Round the waist of a delivery robot, between its lower doors and the upper cabin's trim, runs a glowing band that shows its state; 300 a year. From the lower roof plate's top face, the doors end at 2.5 mm and swing out beneath the band, an LED strip stands up to 7 mm, four columns at 183 mm each side of the middle, 112 mm ahead and 165 behind, have shoulders at 25 mm with 12 mm necks above, and the trim's floor lies at 28 mm. Cables rise 207 mm each side of the middle, and the band carries no load but the trim and the occasional knock.

The band must pass light and survive knocks, so it is opal polycarbonate. It is vacuum formed as one shallow tray, upside down, so there is no joint in the lit ring.

It starts 5 mm above the plate, which leaves the doors 2.5 mm, and ends at 28 mm under the trim. The outer face rises almost upright, slopes inward over 12 mm of height, rises again and ends in a flat flange.

The wall is 3 mm, so the flange just fills the space between the columns' shoulders and the trim. Most of the flange is routed away, which frees the cables' way. Four tabs, 24 mm wide, remain to rest on the shoulders. Their 12.6 mm holes lie loose round the necks, so the columns clamp metal to metal and the plastic can expand.

The model, in FreeCAD:

```python
"""Light band. z = 0 is the lower cabin's middle, 162 mm below its roof plate's top face; the doors face -y."""

import math
import FreeCAD as App
import Part
from FreeCAD import Vector

BASE = (280, 305, 188, 212, 80)
CABIN = (244, 270, 175, 198, 56)
WALL = 3
CABIN_HALF = 164.5
WAIST = 190  # from the lower cabin's middle up to the floor of the upper cabin's trim
COVER_GAP = 2.5  # over and under the leaves: twice what the formed covers stray
BAND_ROWS = [(1.5, 155, 0), (2.5, 170, 5), (19, 182, 5), (21.5, WAIST, 3.5)]
BAND_OPENING = 30
TAB_W = 24
STACK_X = 183
STACK_Y = (-112, 165)
NECK_HOLE = 12.6
SIDES = (1, -1)


def both(points):
    return [(side * x, y) for side in SIDES for x, y in points]


def bow_centre(half, u, v, r):
    """Centre of a side's arc, on the axis through that side."""
    return ((half - r) ** 2 - u * u - v * v) / (2 * (half - r - u))


def plan_arcs(plan, inset, z=0):
    """The eight arcs of a plan, anticlockwise from the right side."""
    a, b, cx, cy, r = plan
    c = Vector(cx, cy, 0)
    p = c + (c - Vector(bow_centre(a, cx, cy, r), 0, 0)).normalize() * (r - inset)
    q = c + (c - Vector(0, bow_centre(b, cy, cx, r), 0)).normalize() * (r - inset)
    m = c + (p + q - c * 2).normalize() * (r - inset)
    half = [(p.x, -p.y), (a - inset, 0), (p.x, p.y), (m.x, m.y), (q.x, q.y), (0, b - inset), (-q.x, q.y), (-m.x, m.y)]
    points = [Vector(side * x, side * y, z) for side in SIDES for x, y in half]
    return [Part.Arc(points[k], points[k + 1], points[(k + 2) % 16]).toShape() for k in range(0, 16, 2)]


def plan_face(plan, inset, z=0):
    return Part.Face(Part.Wire(plan_arcs(plan, inset, z)))


def beside(rows, t):
    """The line that runs t to the right of rows (u, v, radius), with concentric blends."""
    ways = [Vector(b[0] - a[0], b[1] - a[1], 0).normalize() for a, b in zip(rows, rows[1:])]
    out = []
    for (u, v, radius), a, b in zip(rows, [ways[0], *ways], [*ways, ways[-1]]):
        shift = Vector(a.y + b.y, -a.x - b.x, 0) * (t / (1 + a.dot(b)))
        out.append((u + shift.x, v + shift.y, radius and radius + math.copysign(t, a.cross(b).z)))
    return out


def plan_body(plan, rows, wall=0):
    """The solid inside a profile carried round a plan; with wall, the room inside that wall."""
    rows = beside([(999, rows[0][1], 0), *rows, (999, rows[-1][1], 0)], wall)[1:-1]
    body = Part.makeLoft([Part.Wire(plan_arcs(plan, inset, z)) for inset, z, _ in rows], True, True)
    for _, z, radius in rows:
        if radius >= 1:
            body = body.makeFillet(radius, [e for e in body.Edges if sum(abs(v.Z - z) for v in e.Vertexes) < 0.001])
    return body


def span(x0, x1, y0, y1, z0, z1):
    return Part.makeBox(x1 - x0, y1 - y0, z1 - z0, Vector(x0, y0, z0))


STACK = both([(STACK_X, y) for y in STACK_Y])


def tray(rows, z0, z1):
    part = plan_body(CABIN, rows).cut(plan_body(CABIN, rows, WALL))
    return part.common(span(-BASE[1], BASE[1], -BASE[1], BASE[1], z0, z1)).removeSplitter()


def slot(x, y, z):
    """A slot 80 long that starts round (x, y) and runs outwards."""
    r = TAB_W / 2
    side = math.copysign(1, x)
    end = x + side * (80 - TAB_W)
    a, b = Vector(end, y - r, z), Vector(x, y - r, z)
    c, d = Vector(x, y + r, z), Vector(end, y + r, z)
    return Part.Face(Part.Wire([
        Part.LineSegment(a, b).toShape(),
        Part.Arc(b, Vector(x - side * r, y, z), c).toShape(),
        Part.LineSegment(c, d).toShape(),
        Part.Arc(d, Vector(end + side * r, y, z), a).toShape(),
    ]))


def tabbed_opening(inset, z0, height):
    """The opening of the flange, less four tabs that rest on the columns' shoulders."""
    up = Vector(0, 0, height)
    opening = plan_face(CABIN, inset, z0).extrude(up)
    opening = opening.cut([slot(x, y, z0).extrude(up) for x, y in STACK])
    corners = [
        e for e in opening.Edges
        if e.BoundBox.ZLength > height / 2
        and any(abs(abs(e.CenterOfMass.y - y) - TAB_W / 2) < 0.01 for y in STACK_Y)
        and abs(e.CenterOfMass.x) > STACK_X + 10
    ]
    return opening.makeFillet(6, corners)


part = tray(BAND_ROWS, CABIN_HALF + COVER_GAP, 2 * WAIST)
z = WAIST
opening = tabbed_opening(BAND_OPENING, z - 2 * WALL, 4 * WALL)
hole = NECK_HOLE
holes = [Part.makeCylinder(hole / 2, 4 * WALL, Vector(x, y, z - 2 * WALL)) for x, y in STACK]

result = part.cut([opening, *holes]).removeSplitter()
Part.show(result)
```
